Two side tubes carry the guide rails of a laser cutter's gantry. One member at the rear must join them and hold the rails parallel, since the front stays open.

Datum: midway between the side tubes, at the level of their tops, on the seat of a motor bracket; x right, y back, z up.

- Side tubes: 30 x 30 x 4 mm, inner faces 705 mm apart.
- Motor bracket, on the front at y 0: M4 screws at x 56 and 74, z -15. The motor's stall torque is 0.4 N m.
- A shelf with the laser tube stands on spacers on the top, at z 0: M5 bolts at x -302.5 and 297.5, y 15. Allow 30 N.
- The head's drive pushes the rails sideways with up to 42 N, wherever the gantry stands between y -524 and -114.
- Boards up to 600 mm wide pass underneath, below z -30.
- Depth available: 40 mm.
- Yearly need: 400, for indoor machines.

The length of this piece sets the distance between the rails, so it is a plain square-cut tube, 705 mm long, welded between the side tubes.

I choose S235 tube of 30 x 30 x 4 mm. It matches the side tubes, so tops and undersides lie level: the shelf's spacers get their seat at z 0, and nothing hangs into the path of the boards. It also keeps the frame to one stock section.

Even with the whole 30 N at mid-length and the ends free to turn, it sags 30 x 705³ / (48 x 205,000 x 44,000) = 0.02 mm. The sideways push of the head runs along the tube, where it is stiffest, but up to 539 mm in front of its middle line, so it also bends the tube in plan. Even if nothing else steadied the side tubes, each end would take 42 / 2 x 539 = 11,300 N mm and turn by 11,300 x 705 / (6 x 205,000 x 44,000) = 0.00015 rad. That turn shifts both rails alike, by 0.08 mm at the gantry, so they stay parallel.

The 4 mm wall is thick enough to tap, which avoids nuts inside the tube: five turns for each of the two M5 shelf bolts on top, nearly six for the two M4 bracket screws in front. These four holes are made in a jig. The tube is powder-coated after welding, with its threads masked.

CAD program (CadQuery, mm):

```python
"""Rear frame tube, about its middle, which lies 15 mm behind and 15 mm below the brief's datum."""

import cadquery as cq

BAY_LEFT, BAY_RIGHT = 60, 865
BAY_MID = (BAY_LEFT + BAY_RIGHT) / 2
SHELF_TIES = [(95, 590), (160, 625), (760, 625)]
FRAME_TUBE = 30
FRAME_WALL = 4
FRAME_X = (95, 830)
NEMA17 = dict(size=42, length=40, holes=31, spigot=22, shaft=5, reach=24)


def rounded_bar(size, length, radius):
    return (
        cq.Workplane("YZ")
        .rect(size, size)
        .extrude(length / 2, both=True)
        .edges("|X")
        .fillet(radius)
    )


def box_tube(size, wall, length):
    corner = wall + 1
    bore = rounded_bar(size - 2 * wall, length, corner - wall)
    return rounded_bar(size, length, corner).cut(bore)


REAR_TIE_HOLES = [(x - BAY_MID, 0) for x, _ in SHELF_TIES[1:]]
FRAME_INSIDE = FRAME_X[1] - FRAME_X[0] - FRAME_TUBE
Y_MOTOR_FACE, Y_BRACKET_SCREWS = NEMA17["length"] / 2, (36, 54)

bracket_holes = (
    cq.Workplane("XZ")
    .pushPoints([(Y_MOTOR_FACE + x, 0) for x in Y_BRACKET_SCREWS])
    .circle(4 / 2)
    .extrude(FRAME_TUBE / 2)
)
tie_holes = (
    cq.Workplane("XY")
    .pushPoints(REAR_TIE_HOLES)
    .circle(5 / 2)
    .extrude(FRAME_TUBE / 2)
)

result = box_tube(FRAME_TUBE, FRAME_WALL, FRAME_INSIDE).cut(bracket_holes).cut(tie_holes)
```
